Fourteen magnets of alternating polarity turn around the stator of a gimbal motor, and this ring holds them and closes their magnetic circuit. Measured from the end that rests on the motor's bell, the magnets run from 1.8 to 11.8 mm and have an outside diameter of 39.96 mm. The bell enters the same end with a 39.96 mm spigot, 2.8 mm long, whose last 1 mm is teeth that stand between the magnets; both joints are bonded. Between neighbouring magnets the ring carries about 28 µWb. It is in plain sight, used outdoors in dry weather, and 1,500 are needed a year.

The ring must conduct flux, which rules out aluminium, so it is mild steel S235, turned and parted from pipe and then chromed on the outside against rust. The bore is plugged for the plating and only blackened, because nickel and chrome would add 0.01 to 0.02 mm a side, and the bond line is only 0.02 mm. The 40 mm bore leaves 0.04 mm on the diameter for adhesive, and both its edges have 0.3 mm chamfers to lead the spigot and magnets in.

At 12.3 mm long it covers the magnets and 0.5 mm beyond. The outside is 45 mm, a 2.5 mm wall. Three grooves 0.8 mm deep and six lengthwise slits 0.75 mm deep cut the rim. At a slit about 21 mm² of steel is left, so 28 µWb gives 1.3 T, which mild steel carries without saturating. The slits are milled from the ends after turning.

The part in OpenSCAD (millimetres):

```openscad
// Flux ring.

$fn = 192;
eps = 0.01;

lead_in = 0.3;                           // chamfer on seats and spigots
motor_d = 45;
ring_bore = 40;
ring_ribs = [1.2, 1.6, 1.8, 2.5];        // from the bell's side
ring_grooves = [1.8, 1.8, 1.6];
groove_depth = 0.8;
slits = 6;                               // round-bottomed
slit_w = 1.5;

// Sum of the first n values of v.
function sum(v, n) = n > 0 ? v[n - 1] + sum(v, n - 1) : 0;

ring_l = sum(ring_ribs, len(ring_ribs)) + sum(ring_grooves, len(ring_grooves));

// Where groove k of the rim begins.
function groove_z(k) = sum(ring_ribs, k + 1) + sum(ring_grooves, k);

module ring_section() {
    difference() {
        polygon([
            [ring_bore / 2 + lead_in, 0],
            [motor_d / 2, 0],
            [motor_d / 2, ring_l],
            [ring_bore / 2 + lead_in, ring_l],
            [ring_bore / 2, ring_l - lead_in],
            [ring_bore / 2, lead_in]
        ]);
        for (k = [0 : len(ring_grooves) - 1])
            translate([motor_d / 2 - groove_depth, groove_z(k)])
                square([groove_depth + eps, ring_grooves[k]]);
    }
}

module ring() {
    difference() {
        rotate_extrude() ring_section();
        for (i = [0 : slits - 1])
            rotate([0, 0, (i + 0.5) * 360 / slits])
                translate([motor_d / 2, 0, -eps])
                    cylinder(d = slit_w, h = ring_l + 2 * eps, $fn = 96);
    }
}

ring();
```
